A walking robot has two battery boxes that hang with their open side down and outward, so two AA cells of 23 g rest on each lid; 40,000 lids a year must open by finger, with less than 10 N, and come from a mould that opens straight, without sliding cores. Taking the box's rim as datum, the box is 32 x 58 mm outside with 1.3 mm walls, and the cells stand 7.2 mm out of it. At the middle of each short end it has a rib 2.2 mm wide that stands out by 0.8 mm, and on either side of the rib a window 2.1 mm wide, whose edge nearest the rim lies 2.5 mm inside it. Within each end the cells' contacts leave 6.0 mm free at the middle, down to 4.9 mm inside the rim.

The windows invite a snap fit. The lid is an ABS tray, 8.7 mm deep with 1.3 mm walls, which clears the cells by about 0.2 mm.

At each end a tongue 5.8 mm wide stands free between two slits and reaches into the box. Two barbs, one on each side of the box's rib, catch 2.6 mm past the rim, 0.1 mm beyond the windows' edges. They must bend in by 0.6 mm. The tongue is 1.2 mm thick and 10 mm long up to the catch, so its strain is 1.5 x 1.2 x 0.6 / 10² = 1.1 per cent, which ABS stands repeatedly.

A rib on the tongue's outside carries on the line of the box's rib and serves as the press pad. About 7 N on it should free the catch; this is to be tested.

The slots beside and outside the tongue run through the lid's floor, so steel from the outer mould half forms the barbs' undersides, without a slider.

The part in FreeCAD (millimetres):

```python
"""Battery lid. A tongue at each end stands free between two slits and snaps under the box's bar with two barbs; about 7 N on its pad frees it.
z = 0 is the outside of the lid's floor, and z points into the box, whose rim lies at z = BOX_H."""

import math
import FreeCAD as App
import Part
from FreeCAD import Vector

WALL = 1.3
BOX_W = 32
BOX_L = 58
BOX_H = 8.7
LATCH_W = 5.8
LATCH_BAR = 2.5
BARB = 0.6
RIB_W, RIB_H, PAD_FROM, PAD_TO = 2.2, 0.8, 4.7, BOX_H - 0.3  # a rib runs down each end of the box, and on over the lid's tongue as its press pad
LATCH_CATCH = BOX_H + LATCH_BAR + 0.1


def rounded_rectangle(width, length, radius, z):
    x, y = width / 2 - radius, length / 2 - radius
    centres = [(x, y), (-x, y), (-x, -y), (x, -y)]
    arcs = [Part.makeCircle(radius, Vector(cx, cy, z), Vector(0, 0, 1), 90 * i, 90 * i + 90) for i, (cx, cy) in enumerate(centres)]
    edges = []
    for arc, following in zip(arcs, arcs[1:] + arcs[:1]):
        edges += [arc, Part.makeLine(arc.Vertexes[-1].Point, following.Vertexes[0].Point)]
    return Part.Wire(edges)


def drafted(width, length, z, height, draft, at=(0, 0)):
    """A block that is width x length at z, and narrows over its height (downward, if that is negative)."""
    x, y = width / 2, length / 2
    inset = abs(height) * math.tan(math.radians(draft))
    block = Part.makeWedge(-x, 0, -y, inset - y, inset - x, x, abs(height), y, y - inset, x - inset)
    # a wedge narrows along y
    block.rotate(Vector(0, 0, 0), Vector(1, 0, 0), math.copysign(90, height))
    block.translate(Vector(at[0], at[1], z))
    return block


def box_half(wall=0):
    """The outside of half a battery box, or the room in it."""
    width, length, radius = BOX_W - 2 * wall, BOX_L - 2 * wall, 2 - wall
    inset = (BOX_H - wall) * math.tan(math.radians(0.6))
    floor = rounded_rectangle(width - 2 * inset, length - 2 * inset, radius - inset, wall)
    rim = rounded_rectangle(width, length, radius, BOX_H)
    half = Part.makeLoft([floor, rim], True, True)
    return half.makeFillet(1.8 - wall, [e for e in half.Edges if e.CenterOfMass.z < wall + 0.01])


def latch_windows(top):
    """One at each side of the rib."""
    width = (LATCH_W - RIB_W) / 2 + 0.3
    return [drafted(width, 2 * WALL + 0.4, -0.1, top + 0.1, at=(side * (RIB_W + width) / 2, end * BOX_L / 2), draft=0.6) for side in (-1, 1) for end in (-1, 1)]


def end_ribs(root, low, top):
    """They stand out from y = root, and taper with the box's ends."""
    face = BOX_L / 2 + RIB_H
    ribs = []
    for end in (-1, 1):
        corners = [(root, low), (face - 0.1, low), (face, top), (root, top)]
        points = [Vector(-RIB_W / 2, end * y, z) for y, z in corners]
        rib = Part.Face(Part.makePolygon(points + points[:1])).extrude(Vector(RIB_W, 0, 0))
        nose = Vector(0, end * (face - 0.1), low)
        ribs.append(rib.makeFillet(1.2, [e for e in rib.Edges if e.CenterOfMass.distanceToPoint(nose) < 0.01]))
    return ribs


def latch_slots():
    return [drafted(LATCH_W + 2.2, 2 * WALL + 0.4, -0.1, BOX_H + 0.1, at=(0, end * BOX_L / 2), draft=0.6) for end in (-1, 1)]


def barb_gaps():
    """Between the two barbs of a tongue, for the box's rib."""
    return [drafted(RIB_W + 0.6, 2 * WALL + 0.4, LATCH_CATCH + 2, PAD_TO - LATCH_CATCH - 2, at=(0, end * BOX_L / 2), draft=0.6) for end in (-1, 1)]


face, catch = BOX_L / 2 - WALL, LATCH_CATCH
lid = box_half().cut(box_half(WALL))
for end in (-1, 1):
    corners = [(face - 1.4, WALL - 0.1), (face + BARB, WALL - 0.1), (face + BARB, catch + 0.4), (face - 0.3, catch + 1.9), (face - 1.1, catch + 1.9)]
    points = [Vector(-LATCH_W, end * y, z) for y, z in corners]
    tongue = Part.Face(Part.makePolygon(points + points[:1])).extrude(Vector(2 * LATCH_W, 0, 0))
    lid = lid.fuse(tongue.common(drafted(LATCH_W, BOX_L, 0, catch + 2, draft=0.6))).removeSplitter()
for cutter in latch_slots() + latch_windows(catch) + barb_gaps():
    lid = lid.cut(cutter)
lid = lid.removeSplitter()
for rib in end_ribs(face - 0.5, PAD_FROM, PAD_TO):
    lid = lid.fuse(rib)

result = lid.removeSplitter()
Part.show(result)
```
